A stainless tube of 45 mm outside diameter holds the knee spring of an exoskeleton. It has to swing about 7° each way between two thigh plates, on an axis through the tube's own centre line, but nothing may pass through the tube there, as the spring fills it. Design the piece that gives the tube its pivot; it becomes one with the tube.

Take the crossing of tube axis and pivot axis as datum, Z up the tube, Y along the pivot. Each plate has a bronze sleeve with a 16 mm bore, 6.5 mm long, whose face lies at Y = ±24. The pull along Z is 4.8 kN at most. Stay within a 54 mm circle round the tube, apart from the pivots.

A slide sensor's foot is screwed to the tube with an M3 at Z = 0 on the +X side; it needs a flat at X = 26. The sensor's pin runs in a slot through the tube above the foot's screw, and its lower edge comes down to Z = 11; keep clear of it. The tube's bore is finished last. Grease is present. Four a year.

With the spring in the way, the pivot has to go round the tube: a ring with a stub on each side. I make ring and stubs from one piece of 304, milled on a carrier, since it brazes well to a stainless tube.

The bore is 45.2 mm, which leaves 0.1 mm all round for silver solder. The ring is 26 mm tall, from Z = -16 to 10, so the pull shears the joint with only 4,800 / (π x 45 x 26) = 1.3 MPa.

Each trunnion is 15.9 mm across and ends at Y = 30, inside its sleeve. With the chamfers taken off, about 5.1 mm bears: 2,400 / (15.9 x 5.1) = 30 MPa on greased bronze, at a slow, small swing.

The ring is 53 mm round, cut flat at Y = ±23.8 for 0.2 mm of play to each sleeve, and at X = ±26 for the sensor's foot. The sensor's 3.4 mm screw hole also sets the ring on the tube before brazing.

The part in FreeCAD (millimetres):

```python
"""Trunnion ring. The cartridge swings on its two trunnions, so that the spring reaches up past the pivot. The spring sensor's foot lies on a flat. Z counts from the knee's axis, so the pivot lies at Z = 300"""

import FreeCAD as App
import Part
from FreeCAD import Vector

LEAD = 0.5
CLEAR = {3: 3.4, 4: 4.5, 5: 5.5, 6: 6.6}
ROPE_Z = -14
SLIDE_SCREWS = 70
SADDLE = 3.5
OUTER_PLATE = (10, 18)
SPRING_PIVOT = 300
SPRING_SEAT = 113
SPRING_TRAVEL = 44
SPRING_FREE = 225
TUBE_D = 45
RING_D, RING_BORE, RING_Z, RING_PLAY = 53, TUBE_D + 0.2, (SPRING_PIVOT - 16, SPRING_PIVOT + 10), 0.2  # the trunnion ring, and its play to each sleeve
TRUNNION_D = 16
TRUNNION_PLAY = 0.1
SLEEVE_LENGTH = 6.5
SLIDE_PIN_Z = 19


def seat(diameter, mouth, floor):
    """A bore with a lead-in at its mouth."""
    r = diameter / 2
    base, inward = Vector(0, 0, mouth), Vector(0, 0, floor - mouth)
    bore = Part.makeCylinder(r, abs(floor - mouth), base, inward)
    return bore.fuse(Part.makeCone(r + LEAD, r, LEAD, base, inward))


RING_SHOULDER = OUTER_PLATE[0] - ROPE_Z - RING_PLAY
TRUNNION_END = RING_SHOULDER + RING_PLAY + SLEEVE_LENGTH - LEAD
SLIDE_Z, SLIDE_X = SPRING_SEAT + SPRING_FREE + SLIDE_PIN_Z - SPRING_TRAVEL / 2, TUBE_D / 2 + SADDLE  # middle of the spring sensor's base

height = RING_Z[1] - RING_Z[0]
ring = Part.makeCylinder(RING_D / 2, height, Vector(0, 0, RING_Z[0]))
ring = ring.common(Part.makeBox(2 * SLIDE_X, 2 * RING_SHOULDER, height, Vector(-SLIDE_X, -RING_SHOULDER, RING_Z[0])))

trunnions = Part.makeCylinder((TRUNNION_D - TRUNNION_PLAY) / 2, 2 * TRUNNION_END, Vector(0, -TRUNNION_END, SPRING_PIVOT), Vector(0, 1, 0))
ends = [e for e in trunnions.Edges if abs(e.CenterOfMass.y) > RING_SHOULDER]
trunnions = trunnions.makeChamfer(LEAD, ends)

piece = ring.fuse(trunnions).removeSplitter()
piece = piece.cut(seat(RING_BORE, *RING_Z))

screw = Vector(SLIDE_X + 1, 0, SLIDE_Z - SLIDE_SCREWS / 2)
piece = piece.cut(Part.makeCylinder(CLEAR[3] / 2, 2 * SADDLE + 1, screw, Vector(-1, 0, 0)))

result = piece.removeSplitter()
Part.show(result)
```
